Each end of a wound stator needs a cap that keeps the wire off the steel and guides the winding needle. One shape must serve both ends. Angles run anticlockwise from a tooth's centreline, seen from the coil side.

- Stack: bore 68, twelve teeth 9.5 wide, slots from radius 36.5 to 51, mouths 3 wide.
- Four 3 mm holes in the stack at radius 54.5, at 0, 90, 180 and 270°, locate the cap.
- Coils: 34 turns of 1.25 mm wire per tooth, building up to 11.2 above the stack.
- Two 1.5 mm wire pins per tooth, 1.55 over their knurls, at radius 53, 7.5° either side of its centreline, reaching from 2 to 14 above the stack.
- A circuit board rests 12 above the stack.
- The housing's bore is 117 round the front cap and 118 round the rear one. At the front end a 5 mm pin, reaching in to radius 57, must pass the rim at 187.5°.
- 310 V, about 110 °C, potted in epoxy afterwards.

Yearly need: 40,000.

Twelve identical guides on one ring call for a moulding. PBT-GF30 V0 insulates and stays stiff at 110 °C.

A 2 mm plate covers the stack's end. Over each tooth a crown rises another 2 mm with 1.9 mm edge radii, so the 1.25 mm wire turns without a sharp bend. Inner and outer fences, 12 mm high, keep the coil in its slot length and carry the board. They taper by 0.6° to leave the mould.

Behind each outer fence a seat 6.5 mm high grips the two wire pins over 4.5 mm. The holes stop at the plate, so 2 mm of plastic stays between pin and steel.

Four 2.8 mm pegs enter the stack. The opening for the housing's pin is 5.2 mm wide at the stack and flares outward, which leads the pin in. The gate sits on a flat sunk 0.5 mm into the rim, at least 0.9 mm from the housing, so its stub doesn't scrape.

The part in CadQuery (millimetres):

```python
"""Large insulator."""

from math import cos, radians, sin, tan
import cadquery as cq

TEETH = 12
TOOTH_STEP = 360 / TEETH
PEGS = 4  # of each insulator
GATE_FLAT = 0.5  # sunk in each insulator's rim, so that the gate's stub clears the housing's bore
BOARD_T = 1.6
PIN_PROUD = 0.4
NOTCH_PLAY, NOTCH_FLARE = 0.2, 30  # of the stator on its pin
STATOR_CLOCK = 90 + TOOTH_STEP / 4  # the start of phase U lies under the lead slot

# Casing inside
register_d = 117

# Stator: 0.3 ohm a phase; 7.9 N m at 8.3 A and 22 N m at 24.8 A; 185 V between lines at 3000 rpm
pin = (5, 8, 2)
stator_d, bore_d, stack_z, stack = 118, 68, 28, 55
tooth, tooth_root, slot_floor, slot_mouth = 9.5, 36.5, 51, 3
peg_d, peg_r, plate, crown = 3, 54.5, 2, 2 - 1 + 0
crown = 1 * 2
fence, pin_seat, coil_pin = (1.5, 12), (3, 18, 6.5), (1.5, 12)
pad_r = 53

stack_end = stack_z + stack
plate_r, notch_floor = register_d / 2 - 0.4, stator_d / 2 - pin[2] - 0.1
gate_x = plate_r - GATE_FLAT
board_z = stack_end + fence[1]
pin_top = board_z + BOARD_T + PIN_PROUD


def swung(point, angle):
    c, s = cos(radians(angle)), sin(radians(angle))
    return (point[0] * c - point[1] * s, point[0] * s + point[1] * c, *point[2:])


def prism(workplane, points, depth):
    """A closed outline, extruded; a third number rounds that corner."""
    body = workplane.polyline([p[:2] for p in points]).close().extrude(depth)
    for radius in sorted({p[2] for p in points if len(p) > 2}):
        spots = [workplane.plane.toWorldCoords((p[0], p[1], depth / 2)) for p in points if p[2:] == (radius,)]
        body = body.edges().filter(lambda e: any((e.Center() - s).Length < 1e-4 for s in spots)).fillet(radius)
    return body


def both_sides(side):
    return side + [(p[0], -p[1], *p[2:]) for p in side[-2::-1]]


def slot_corners():
    """A whole slot that lies along x, from the bore through its mouth."""
    mouth, half_step = slot_mouth / 2, radians(TOOTH_STEP / 2)
    horn = (tooth_root - mouth * sin(half_step)) / cos(half_step)
    return both_sides([
        (bore_d / 2 - 1.5, -mouth),
        (horn, -mouth, 0.3),
        swung((tooth_root, tooth / 2, 0.3), -TOOTH_STEP / 2),
        swung((slot_floor, tooth / 2, 0.5), -TOOTH_STEP / 2),
        (slot_floor / cos(half_step), 0),
    ])


def pin_mouth():
    """The flared way through an insulator's rim, which leads the stack's keyway onto its pin when that insulator is in front."""
    half = (pin[0] + NOTCH_PLAY) / 2
    wide = half + plate * tan(radians(NOTCH_FLARE))
    return (
        cq.Workplane("YZ", origin=(notch_floor, 0, 0))
        .polyline([(-half, 0), (half, 0), (wide, plate), (-wide, plate)]).close()
        .extrude(pin[2] + 1)
        .rotate((0, 0, 0), (0, 0, 1), 90 + STATOR_CLOCK)
    )


def tooth_crown():
    """The round edges over which the wire turns."""
    half, top, r = tooth / 2, plate + crown, crown - 0.1
    return prism(
        cq.Workplane("YZ", origin=(tooth_root - 0.3, 0, 0)),
        [(-half, plate), (half, plate), (half, top, r), (-half, top, r)],
        slot_floor - tooth_root + 0.7,
    )


def round_the_teeth(body, start_angle=0):
    shape = body.val()
    return cq.Workplane().polarArray(0, start_angle, 360, TEETH).eachpoint(lambda loc: shape.moved(loc))


def insulator_body():
    """An end plate for the stack. Each tooth has a crown, two fences that keep the coil, and a seat for the coil's two pins."""
    (thick, high), (seat_t, seat_w, seat_h) = fence, pin_seat
    slot = prism(cq.Workplane(), slot_corners(), plate)
    on_plate = cq.Workplane(origin=(0, 0, plate))
    inner_fences = (
        on_plate.polarArray(tooth_root - thick / 2 - 0.1, 0, 360, TEETH)
        .rect(thick + 0.1, 1.5 * tooth).extrude(high - plate, taper=0.6)
    )
    outer_fences = (
        on_plate.polarArray(slot_floor + thick / 2 + 0.2, 0, 360, TEETH)
        .rect(thick + 0.1, tooth - 0.2).extrude(high - plate, taper=0.6)
    )
    seats = (
        on_plate.polarArray(slot_floor + seat_t / 2 + 0.05, 0, 360, TEETH)
        .rect(seat_t, seat_w).extrude(seat_h - plate, taper=0.6)
    )
    return (
        cq.Workplane().circle(plate_r).circle(bore_d / 2 + 0.2).extrude(plate)
        .cut(round_the_teeth(slot, TOOTH_STEP / 2))
        .union(inner_fences)
        .union(outer_fences)
        .union(seats)
        .union(round_the_teeth(tooth_crown()))
    )


# The gate's flat; its stub, and the resin that runs in round the stub, are not drawn
gate = cq.Workplane(origin=(gate_x, 0, 0)).box(2, 2 * plate_r, plate, centered=(False, True, False))

coil_pins = (
    cq.Workplane(origin=(0, 0, pin_top - coil_pin[1] - stack_end))
    .polarArray(pad_r, TOOTH_STEP / 4, 360, 2 * TEETH)
    .circle(coil_pin[0] / 2).extrude(coil_pin[1])
)
pegs = cq.Workplane().polarArray(peg_r, 0, 360, PEGS).circle(peg_d / 2 - 0.1).extrude(-peg_d)

result = insulator_body().cut(pin_mouth()).cut(gate).cut(coil_pins).union(pegs)
```
